A small robot arm turns on a fixed column, and this part joins that column to the arm's two feet. Measured from the board and the turning axis, the column rests on four spacers whose lower ends are 15.5 mm up; M3 screws go up through them on a 12 mm square, and a key must reach a central screw from below. The feet have uprights 11.5 mm high whose inner faces stand 40 mm apart, each with two M3 holes 26 mm apart and 7.5 mm above the board. The arm weighs 6.5 N with its load, tips the column by 0.62 N·m and can twist it with 1.08 N·m. It is used indoors, and we need 1,500 a year.

Two upright faces and a level top at fixed heights make a channel, open side down. I cut it from 2 mm 5052-H32 and bend it twice with a 2 mm inside radius, which this soft alloy takes without cracking.

It is 40 mm wide to fit between the feet and 40 mm long. The legs stop 3 mm above the board, so only the feet stand on it. The top has four 3.2 mm holes on the 12 mm square and a 6.5 mm hole for the key. In a stall each column screw sees 1.08 / (4 × 0.0085) = 32 N sideways, which is little for an M3.

The leg holes come within 2.4 mm of the bend, so they are drilled after bending, where the bend can't shift or stretch them. Each leg also has a 9 mm wide window, and each bend a 12 mm slot.

CAD program (FreeCAD, mm):

```python
"""Pedestal. A channel, open side down."""

import FreeCAD as App
import Part
from FreeCAD import Vector

T = 2.0
BEND_R = 2.0
CLEAR = {2: 2.2, 3: 3.2, 4: 4.4}
HORN_ACCESS_D = 6.5
BASE_L = 40
PEDESTAL_W, PEDESTAL_H, PEDESTAL_HEM = 40, 15.5, 3
PEDESTAL_SLOT = (12, 15, 11)  # through each bend: length, from y, down to z
BASE_SCREW_X, BASE_SCREW_Z = 13, 7.5
BASE_WINDOW_W = 9
BASE_WINDOW_TOP = 9
HUB_SCREWS = 12  # square pattern

X, Y, Z = Vector(1, 0, 0), Vector(0, 1, 0), Vector(0, 0, 1)


def rounded_bar(length, width, low, top, r):
    """A bar along x, from z = low to top, its two long top edges rounded."""
    bar = Part.makeBox(length, width, top - low, Vector(-length / 2, -width / 2, low))
    edges = [e for e in bar.Edges
             if abs(e.CenterOfMass.x) < 1e-6 and abs(e.CenterOfMass.z - top) < 1e-6]
    return bar.makeFillet(r, edges)


def holes(points, d, axis=Z):
    """Through holes, square to the sheet."""
    return [Part.makeCylinder(d / 2, 2 * PEDESTAL_W, p - axis * PEDESTAL_W, axis) for p in points]


HUB_HOLES = [Vector(i * HUB_SCREWS / 2, j * HUB_SCREWS / 2, 0) for i in (-1, 1) for j in (-1, 1)]

pedestal = rounded_bar(BASE_L, PEDESTAL_W, PEDESTAL_HEM, PEDESTAL_H, BEND_R + T)
pedestal = pedestal.cut(rounded_bar(2 * BASE_L, PEDESTAL_W - 2 * T, 0, PEDESTAL_H - T, BEND_R))

window = rounded_bar(2 * PEDESTAL_W, BASE_WINDOW_W, 0, BASE_WINDOW_TOP, 1)
window.rotate(Vector(0, 0, 0), Z, 90)
pedestal = pedestal.cut(window)

length, inner, low = PEDESTAL_SLOT
slot_w = PEDESTAL_W - 2 * inner
for y in (-PEDESTAL_W / 2, PEDESTAL_W / 2):
    slot = Part.makeBox(length, slot_w, PEDESTAL_H, Vector(-length / 2, y - slot_w / 2, low))
    pedestal = pedestal.cut(slot)

cutters = holes(HUB_HOLES, CLEAR[3])
cutters += holes([Vector(0, 0, 0)], HORN_ACCESS_D)  # reaches the base servo's centre screw
cutters += holes([Vector(side * BASE_SCREW_X, 0, BASE_SCREW_Z) for side in (-1, 1)], CLEAR[3], Y)
for cutter in cutters:
    pedestal = pedestal.cut(cutter)

result = pedestal
Part.show(result)
```
